A thin steel band seals the slot of a linear axis. Where the carriage's fin passes through, the band must be lifted clear and laid back. One ramp at each end of the fin does this.

Distances are from the barrel's axis, outward through the slot:
- Slot: 6.8 mm wide, from 16 to 25 mm. The band, 14 x 0.15 mm, lies on the face at 25 mm.
- At the fin's end the band's inner side must be at 30 mm. It may not bend tighter than 40 mm radius, and it comes down within 32 mm.
- The fin's flat end has two 3 mm holes, 6 mm deep, at 20.5 and 26.5 mm.
- A soft cap is screwed over that end. Its back has a pocket 22.6 mm wide and 1.5 mm deep, from 26.5 to 29.55 mm.

The band slides over the ramp at 250 mm/s for 1,000 km in light dust. Need: 1,200 a year.

Steel strip has to slide over this part for 1,000 km, so it is moulded in acetal, which runs on steel with little grease. The mould parts through the middle of the two pegs, so it needs no slides.

The crown stands 30 mm from the axis. Its curve has a radius of 39.925 mm, which gives the band's middle exactly 40 mm, and runs into a 12 degree slope. The ramp ends after 22 mm with a rounded nose; from there the band comes down by its own bend.

The body is 3.5 mm thick. That leaves 1.65 mm to each slot wall, so it does not rub when the carriage shifts. It starts 18 mm from the axis, clear of the bore.

Two pegs, 2.9 mm across and 5 mm long, place it and stop it turning. Ears 1.4 mm thick and 22 mm across lie in the cap's pocket, so the cap holds the ramp without screws of its own.

CAD program (FreeCAD, mm):

```python
"""Band ramp. Runs in the slot ahead of the fin, and lifts the band clear over it. Two pegs place it; the cap holds its ears.
X runs from the fin's end; Z = 0 is the barrel's axis, and outward through the slot is -Z."""

import FreeCAD as App
import Part
from FreeCAD import Vector
from math import cos, radians, sin, tan

FACE = 25
RAMP_L, RAMP_T, RAMP_TOP, PEG_D, PEG_L, PEG_Z = 22, 3.5, -18, 3, 5, (20.5, 26.5)
EAR_SPAN, EAR_T, EAR_H, EAR_Z, RAMP_PLAY = 22, 1.4, 2.5, 28, 0.1
BAND_T = 0.15
BAND_LIFT = 5
BAND_R = 40
BAND_ANGLE = 12


def side_point(x, z):
    """A point of the ramp's profile, on its -Y side."""
    return Vector(x, -RAMP_T / 2, z)


def ear_outline(y, inset):
    """The ear's rectangle at y, drawn in by inset on all sides."""
    x0, x1 = inset, EAR_T - inset
    z0, z1 = -EAR_Z - EAR_H / 2 + inset, -EAR_Z + EAR_H / 2 - inset
    return Part.makePolygon([Vector(x0, y, z0), Vector(x1, y, z0), Vector(x1, y, z1), Vector(x0, y, z1), Vector(x0, y, z0)])


crown, a = -FACE - BAND_LIFT, radians(BAND_ANGLE)
r = BAND_R - BAND_T / 2
middle = (r * sin(a / 2), crown + r * (1 - cos(a / 2)))
knee = (r * sin(a), crown + r * (1 - cos(a)))
toe = (RAMP_L, knee[1] + (RAMP_L - knee[0]) * sin(a) / cos(a))

arc = Part.Arc(side_point(0, crown), side_point(*middle), side_point(*knee)).toShape()
lines = Part.makePolygon([side_point(*p) for p in (knee, toe, (RAMP_L, 2 - FACE), (4, RAMP_TOP), (0, RAMP_TOP), (0, crown))])
side = Part.Face(Part.Wire([arc] + lines.Edges))
ramp = side.extrude(Vector(0, RAMP_T, 0))
end_edges = [e for e in ramp.Edges if e.CenterOfMass.x > RAMP_L - 0.001 and abs(e.CenterOfMass.y) < 0.001]
ramp = ramp.makeFillet(1, end_edges)

pegs = [Part.makeCylinder((PEG_D - RAMP_PLAY) / 2, PEG_L, Vector(0, 0, -z), Vector(-1, 0, 0)) for z in PEG_Z]
ramp = ramp.multiFuse(pegs).removeSplitter()
ramp = ramp.makeChamfer(0.4, [e for e in ramp.Edges if e.CenterOfMass.x < -PEG_L + 0.001])

ears = []
for way in (1, -1):
    inset = (EAR_SPAN - RAMP_T) / 2 * tan(radians(1))
    ears.append(Part.makeLoft([ear_outline(way * RAMP_T / 2, 0), ear_outline(way * EAR_SPAN / 2, inset)], True, True))

result = ramp.multiFuse(ears).removeSplitter()
Part.show(result)
```
